A print tray slides in and out of a desktop disc printer on a thin metal plate. One rail is needed at each side, 6,000 a year, and the same piece should serve both. Datum: top of the steel bed z = 0, tray centreline x = 0, middle screw y = 0.

- Plate: 2 mm thick, underside at z = 11.5, guided edge at x = 68.
- The tray on the plate reaches x = 63; an ear on it crosses above the rail at z = 16.8.
- A leaf spring on the tray runs along the rail's outer face at x = 71, between z = 7 and 15, with 4.5 N.
- Bed: from y = -123 to 142, screws at x = 81, y = -110, 0, 110. A steel tab stands at x = 88.
- Fully out, 81 mm of the plate still lies over the bed. The picker may then press with 14 N, 77 mm in front of it.
- Dry running at 120 mm/s.

The section never changes along the length, so I saw the rail from an extruded acetal profile and drill three holes. Acetal runs dry against metal. Turned half round, the same piece fits the other side.

The plate runs in a slot 2.25 mm high, which leaves 0.25 mm play. Below it is a ledge 10 mm wide; above it a lip 4 mm wide, 1 mm clear of the tray. The 3 mm web lies between the plate's edge and the spring, so the spring pulls the plate against the web's inner face.

With the tray out, the lips hold its tail down. The picker's 14 N gives 14 x 77 / 81 = 13.3 N there, and 27.3 N on the ledges' front ends, or 13.7 N a rail. Even at the ledge's edge, on 10 mm of its length, that is 13.7 x 10 / (10 x 2.5² / 6) = 13 MPa, so 2.5 mm is ample. The top ends at z = 16.2, under the ear.

CAD program (OpenSCAD, mm):

```openscad
// Rail.

$fn = 96;

CLEAR = 3.4;
BAY_HALF = 123;
BED_TOP = 113;
BAY_SCREWS = [-110, 0, 110];
RAIL_SCREW_X = 81;
RAIL_WALL = 2.5;
TRAY_HALF = 63;
CARRIER_Z = 124.5;
CARRIER_T = 2;
RUNNER_X = 68;
RAIL_WEB = 3;
eps = 0.01;

// Foot, ledge and lip.
module rail_section() {
    low = CARRIER_Z - BED_TOP - 0.05;
    high = CARRIER_Z + CARRIER_T + 0.2 - BED_TOP;
    web = RUNNER_X;
    w = RAIL_WALL;
    polygon([
        [web, 0], [86, 0], [86, w], [web + RAIL_WEB, w],
        [web + RAIL_WEB, high + w], [TRAY_HALF + 1, high + w],
        [TRAY_HALF + 1, high], [web, high],
        [web, low], [58, low], [58, low - w], [web, low - w]
    ]);
}

module rail() {
    difference() {
        rotate([90, 0, 0])
            linear_extrude(height = 2 * BAY_HALF, center = true)
                rail_section();
        for (y = BAY_SCREWS)
            translate([RAIL_SCREW_X, y, -eps])
                cylinder(d = CLEAR, h = RAIL_WALL + 2 * eps);
    }
}

rail();
```
